A stepper motor stands upright on the pulley block of a linear drive and turns the pulley's shaft through a coupling. The part wanted joins motor and block and keeps their axes in line. Heights in mm above the block.

- Block: top face 64 × 66; four M4 threads at (±24.5, ±12.5) from the axis. A bearing of 28 outside diameter stands 2 proud of it; its outer ring must be held down.
- Coupling: 25 diameter, from 21 to 55. Its radial M4 set screws, at 28 and 48, are tightened from one side after assembly.
- Motor: 57 square, pilot 38.1 × 1.6, four holes on a 47.14 square. Its shaft is 21 long below the flange, and at least 12 must sit in the coupling.
- Torque 2 N m.
- One per machine, 200 machines a year.

Alignment comes from two bores on one axis. Below, a 28.04 mm recess, 2 deep, drops over the bearing; its floor has a 24 mm hole, so a 2 mm ledge holds the outer ring down. Above, a 38.2 mm bore takes the motor's pilot and runs down to 14 mm, which leaves 6.6 mm round the coupling.

The housing is 63 high. The motor's shaft then ends at 42, with 13 mm in the coupling.

It is milled from a 6061 block, 64 square at the top and 60 below, and anodised with the fits masked. The M4 screws to the block sit in deep counterbores with 20 mm left under their heads, clear of the motor's own threads.

Two 6 mm holes in one side, at 28 and 48 high, let a 2 mm key through to the coupling's screws; the shaft is turned until they show. Three spare M3 holes on that side can take brackets; a shallow groove marks another.

A single window over both screws, 11 × 32, would let a fingertip through, and the coupling turns 17.5 mm behind the face. Behind a round 6 mm hole ISO 13857 asks for only 5 mm, so the two holes can stay open in use without a cover. The key goes in only with the power off.

The part in CadQuery (millimetres):

```python
"""Coupling housing. It centres on the upper bearing and holds its outer ring down."""

import cadquery as cq

PITCH = {3: 0.5, 4: 0.7, 5: 0.8, 6: 1.0, 8: 1.25}  # ISO metric coarse
CLEAR = {3: 3.4, 4: 4.5, 5: 5.5, 6: 6.6, 8: 9}
SINK = {3: 6.5, 4: 8, 5: 10, 6: 11, 8: 14}
B6001 = (12, 28, 8, 17.1)
LEAD, SEAM = 0.5, 0.6  # lead-in chamfers, and the depth of a seam
HEAD_W = 64
HEAD_Z = (-38, 35)
LANTERN_BLANKS = [(-21, 14), (-21, 38), (0, 8)]
PULLEY_BEARING_Z = (-34, 29)
LANTERN_W, LANTERN_H, LANTERN_SEAM, LANTERN_SCREWS = 60, 63, 52, [(x, y) for x in (-24.5, 24.5) for y in (-12.5, 12.5)]
STEPPER_HOLES = 47.14
STEPPER_PILOT = 38.1
KEY_HOLE_D, KEY_HOLE_Z = 6, (28, 48)  # too small for a fingertip; level with the coupling's screws


def tap(work, m, depth):
    """Blind threads, drilled three pitches deeper."""
    return work.cboreHole(m - PITCH[m], m, depth, depth + 3 * PITCH[m])


lantern = cq.Workplane("XY").rect(LANTERN_W, LANTERN_W).extrude(LANTERN_H - 8).edges("|Z").fillet(4)
head = (
    cq.Workplane("XY", origin=(0, 0, LANTERN_H - 8))
    .rect(HEAD_W, HEAD_W)
    .extrude(8)
    .edges("|Z")
    .fillet(3)
)

# the bearing's seat, the passage and the stepper's pilot, with their lead-ins
bearing_r = (B6001[1] + 0.04) / 2
bearing_depth = PULLEY_BEARING_Z[1] + B6001[2] - HEAD_Z[1]
pilot_r = (STEPPER_PILOT + 0.1) / 2
bore = (
    cq.Workplane("XZ")
    .polyline([
        (0, 0),
        (bearing_r + LEAD, 0),
        (bearing_r, LEAD),
        (bearing_r, bearing_depth),
        (12, bearing_depth),
        (12, 14),
        (pilot_r, 14),
        (pilot_r, LANTERN_H - LEAD),
        (pilot_r + LEAD, LANTERN_H),
        (0, LANTERN_H),
    ])
    .close()
    .revolve(360, (0, 0, 0), (0, 1, 0))
)
housing = lantern.union(head).cut(bore)

top = cq.Workplane("XY", origin=(0, 0, LANTERN_H))
housing = housing.copyWorkplane(top).pushPoints(LANTERN_SCREWS).cboreHole(CLEAR[4], SINK[4], LANTERN_H - 20)
housing = tap(housing.copyWorkplane(top).rarray(STEPPER_HOLES, STEPPER_HOLES, 2, 2), 4, 10)

side = cq.Workplane("ZY", origin=(-LANTERN_W / 2, 0, 0))
housing = tap(housing.copyWorkplane(side).pushPoints([(z, y) for y, z in LANTERN_BLANKS]), 3, 8)
housing = (
    housing.copyWorkplane(side)
    .pushPoints([(z, 0) for z in KEY_HOLE_Z])
    .hole(KEY_HOLE_D, 13)  # for the key to the coupling's screws
)

# a V-groove in the front face
seam = (
    cq.Workplane("XY", origin=(0, -LANTERN_W / 2, 0))
    .polyline([(-SEAM, 0), (0, SEAM), (SEAM, 0)])
    .close()
    .extrude(LANTERN_SEAM)
)

result = housing.cut(seam)
```
